Under a roller conveyor, a gear motor drives a chain through a sprocket. A sheet case keeps fingers out; its front panel and floor exist already. Design the back and ends. Sizes count from the motor shaft's axis and the chain's middle plane.

- Shaft: 30 mm, level, coming through the back.
- Sprocket with chain: 40.5 mm radius, 24 mm wide over the sprocket.
- Front panel: inner face 17 mm beyond the chain plane; its edges lie 188 mm to one side of the shaft and 50 mm to the other.
- Floor: top face 48 mm below the shaft. Conveyor's underside: 78 mm above it. The conveyor's side is a channel with an open end, which stops 34 mm from the shaft, on the 50 mm side. It is open toward the rollers too, and over the case its lower flange is cut away for the chain. The rollers lie 130 to 210 mm above the shaft; the last one's edge is 22 mm from it, on the 188 mm side.
- Motor's face: 23 mm behind the chain plane, 172 mm across, centred on the shaft.
- The part is welded to the front panel, and the case is then lifted into place from below with motor and chain fitted.
- No load but handling. 40 a year.

Back and both ends come from one piece of 2 mm S235, laser-cut and folded twice into a shallow channel. That needs no tooling at 40 a year and leaves no corner seams to weld.

The channel is 238 mm wide, to match the front panel's edges, and 36 mm deep. Its ends therefore meet the front panel's inner face, while the back stays 4 mm clear of the motor. Inside, the sprocket has 5 mm to the back and the chain 7.5 mm to the nearer end.

The case goes on from below with the shaft in place, so a round hole won't do. A slot 36 mm wide runs from the top edge down to the shaft and ends in a half circle round its axis, which leaves 3 mm all round. The motor's face stands close behind and covers the slot. The sheet is 124 mm high: it reaches the conveyor's underside and stops 2 mm above the floor panel. Bends have a 2 mm inner radius, equal to the sheet.

By itself, the case doesn't keep all fingers out: the conveyor's side stops 34 mm from the shaft, so the last 14 mm inside the nearer end lie open at the top, and a finger can reach the chain there. The conveyor's side is also open toward the rollers, so a hand under them or past the last one can reach the chain over the back's top edge. A lip folded in from the nearer end can't close the gap: it would have to be 14 mm long, and the chain leaves it only 7.5 mm to pass as the case goes up.

So the part has four M4 threads, 10 mm below its top edge: two in its nearer end, and two in the back, beside the motor, 110 and 170 mm from the shaft on the 188 mm side. With M4 x 6 screws they hold a 2 mm sheet cover, slid in from the conveyor's end once the case is up, that closes the gap at the nearer end, the open end of the conveyor's side above it and the space between the back and the rollers.

The cover is asked of the conveyor's designer, in these sizes:

- It laps the case by 20 mm. Between back and motor it leaves 2 mm to the motor.
- The bolt of the chain's rider lies 102 mm above the shaft and ends 4 mm outside the back. The cover therefore steps 12 mm outward above the motor, with the step's underside 89 mm above the shaft.
- It stays 5 mm clear of the rollers. Beside the last one it rises to 205 mm above the shaft, 5 mm under their tops, and is closed on top.
- Above the front panel it laps 15 mm over the outside of the conveyor's side.

Along the rest of the conveyor's side, and between the rollers above the cover, the chain needs a guard of its own. It reaches from the side's lower flange, or from the cover's top edge, to the rollers' tops, and stays 5 mm clear of the rollers. At the cover's end on the 188 mm side it also closes the 22 mm between the flange's edge and the stepped cover. The cover can't have an end wall there, since it slides in past the rider's bolt. This too is asked of the conveyor's designer. Until cover and guard are fitted, the chain can be reached and the conveyor must not run.

The model, in OpenSCAD:

```openscad
// Case back. y points up, and z from the back's outer face toward the front panel.
//
// The shaft's axis lies at x = 980, y = 340 (BED_MOTOR's x, mirrored about the case's middle), and the chain's middle plane at z = 19.

$fn = 96;

BED_Y = 432;
BED_BOTTOM = 418;
BED_MOTOR = [1118, 340];

CASE_X = [930, 1168];
CASE_Y = 396;
CASE_Z = 290;
CASE_T = 2;
// the cover's screws: their height, then their places in the back and in the nearer end
COVER_Y = 408;
COVER_X = [1090, 1150];
COVER_Z = [12, 26];
COVER_CORE = 3.3;  // cut to this diameter, then tapped M4

SHAFT_NOTCH = 36;  // width

t = CASE_T;
depth = BED_Y - CASE_Y;
a = CASE_X[0];
b = CASE_X[1];
eps = 0.01;

// A rectangle from corner to corner, its two lower corners rounded.
module trough(low, high, radius) {
    hull() {
        for (x = [low[0] + radius, high[0] - radius])
            translate([x, low[1] + radius]) circle(radius);
        translate([low[0], high[1] - 1]) square([high[0] - low[0], 1]);
    }
}

module profile() {
    difference() {
        trough([a, 0], [b, depth], 2 * t);
        trough([a + t, t], [b - t, depth + eps], t);
    }
}

// The gear motor's face covers it.
module shaft_notch() {
    translate([a + b - BED_MOTOR[0], BED_MOTOR[1]]) {
        circle(d = SHAFT_NOTCH);
        translate([-SHAFT_NOTCH / 2, 0])
            square([SHAFT_NOTCH, BED_BOTTOM - BED_MOTOR[1] + eps]);
    }
}

module cover_hole() {
    cylinder(d = COVER_CORE, h = 2 * t, center = true);
}

difference() {
    translate([0, BED_BOTTOM, 0])
        rotate([90, 0, 0])
            linear_extrude(BED_BOTTOM - CASE_Z - 2 * t) profile();

    translate([0, 0, -eps])
        linear_extrude(t + 2 * eps) shaft_notch();

    for (x = COVER_X)
        translate([x, COVER_Y, t / 2]) cover_hole();
    for (z = COVER_Z)
        translate([a + t / 2, COVER_Y, z]) rotate([0, 90, 0]) cover_hole();
}
```
